Your part opens and shuts a 29 mm hygienic pipe by a quarter turn. Distances are from its centre along the stem axis.

It turns in a silicone seat with a 28.6 mm bore and 12 mm stem holes, whose flat faces round the stems stand at 12 mm and should be pressed back by about 1 mm. Bushes with a 13 mm bore lie from 20 to 29 mm on both sides. On the upper side nothing may pass 35 mm. Below, a socket 11 mm square, with 2 mm corner radii, drives it from 39 to 56.5 mm.

Line pressure is 10 bar when shut; the torque is 20 N m, 60 if jammed. The shut angle may be a few degrees out and must still seal. Open, at least 45% of the pipe's area must stay free. Milk, drinks and hot cleaning wet it. We make 3,000 a year.

A disc fastened to a stem would leave a joint in the product, so plate and stems are one piece of duplex steel 1.4462: forged flat, solution annealed and quenched in water, turned on one axis, square milled, polished. Cooled slowly, this steel would turn brittle and rust sooner; quenched, it bears milk, drinks and hot cleaning at least as well as 316.

The rim is part of a 30 mm sphere, 0.7 mm larger than the seat all round. On a 4 mm plate it keeps contact over asin(2/15) = 7.7 degrees either way. At 10 bar the disc takes 0.71 kN, and bending across its middle is about 353 N x 18 mm / 80 mm³ = 80 MPa. Hubs flare at 25 degrees into the stems; edge-on, about 55% of the pipe stays free.

Shoulders at 13 mm press the seat's faces back by 1 mm. The stems are 12.9 mm, for 0.1 mm of play in the bushes. The upper one ends at 29 mm, the lower at 52 mm, 13 mm into the socket.

The square is 10.95 mm: 20,000 / (0.2 x 10.95³) = 76 MPa shear, about 0.3 of the yield in shear. A jam would twist it in 316: 60 N m makes 228 MPa, nearly twice the 120 MPa or so at which 316 yields in shear. Hence the duplex, which yields at 450 MPa, or 260 in shear, and holds at the same size. At 100 °C it yields at 360 MPa, or 208 in shear: a jam would then make the square's skin yield a little, but to twist it right through takes about 0.32 x 10.95³ x 208 = 87 N m.

The model, in FreeCAD:

```python
"""Disc. Stems along z, the square down."""

import FreeCAD as App
import Part
from FreeCAD import Vector
from math import cos, radians, sin, tan

LEAD_IN = 0.5
RUN, PLASTIC_RUN = 0.05, 0.1  # running clearances, off the shaft
BODY_D = 78
BUSH_END = 29
DISC_D, DISC_T, SHOULDER, HUB_FLARE, WAIST_R, BLEND_R = 30, 4, 13, 25, 8, 2
STEM_D, STEM_END, SQUARE, SQUARE_L = 13, 52, 11, 16  # in duplex 1.4462: a jam would twist a square of 316


def barrel(d, z0, z1):
    """A round step or bore along z."""
    return Part.makeCylinder(d / 2, z1 - z0, Vector(0, 0, z0))


def disc_plate(d):
    """The plate with its spherical rim, and the hubs that taper into it."""
    reach = DISC_D / 2 + 3
    flare = radians(HUB_FLARE)
    hub_r = DISC_T / 2 + reach * tan(flare)
    waist_z = WAIST_R * sin(flare)  # where the waist arc meets the tapers
    waist_x = DISC_T / 2 + waist_z * tan(flare)
    waist_mid = DISC_T / 2 + WAIST_R / cos(flare) - WAIST_R
    lower = Part.makePolygon([
        Vector(0, 0, -reach),
        Vector(hub_r, 0, -reach),
        Vector(waist_x, 0, -waist_z),
    ])
    waist = Part.Arc(
        Vector(waist_x, 0, -waist_z), Vector(waist_mid, 0, 0), Vector(waist_x, 0, waist_z)
    ).toShape()
    upper = Part.makePolygon([
        Vector(waist_x, 0, waist_z),
        Vector(hub_r, 0, reach),
        Vector(0, 0, reach),
        Vector(0, 0, -reach),
    ])
    profile = Part.Face(Part.Wire(lower.Edges + [waist] + upper.Edges))
    hubs = profile.revolve(Vector(0, 0, 0), Vector(0, 0, 1), 360)
    plate = Part.makeBox(2 * reach, DISC_T, 2 * reach, Vector(-reach, -DISC_T / 2, -reach))
    body = hubs.fuse(plate).removeSplitter()
    # the edges where the hubs meet the plate, not the arcs across the waist
    blends = [
        e for e in body.Edges
        if abs(e.CenterOfMass.z) < reach - 1 and 1 < abs(e.CenterOfMass.x) < hub_r
    ]
    return body.makeFillet(BLEND_R, blends).common(Part.makeSphere(d / 2))


upper_stem = barrel(STEM_D - PLASTIC_RUN, SHOULDER, BUSH_END)
upper_end = max(upper_stem.Edges, key=lambda e: e.CenterOfMass.z)
upper_stem = upper_stem.makeChamfer(LEAD_IN, [upper_end])

lower_stem = barrel(STEM_D - PLASTIC_RUN, -STEM_END, -SHOULDER)
lower_end = min(lower_stem.Edges, key=lambda e: e.CenterOfMass.z)
lower_stem = lower_stem.makeChamfer(LEAD_IN, [lower_end])

disc = (
    disc_plate(DISC_D)
    .common(barrel(BODY_D, -SHOULDER, SHOULDER))
    .fuse(upper_stem)
    .fuse(lower_stem)
)

side = SQUARE - RUN
around_square = barrel(2 * STEM_D, -STEM_END, -STEM_END + SQUARE_L).cut(
    Part.makeBox(side, side, SQUARE_L, Vector(-side / 2, -side / 2, -STEM_END))
)

result = disc.cut(around_square)
Part.show(result)
```
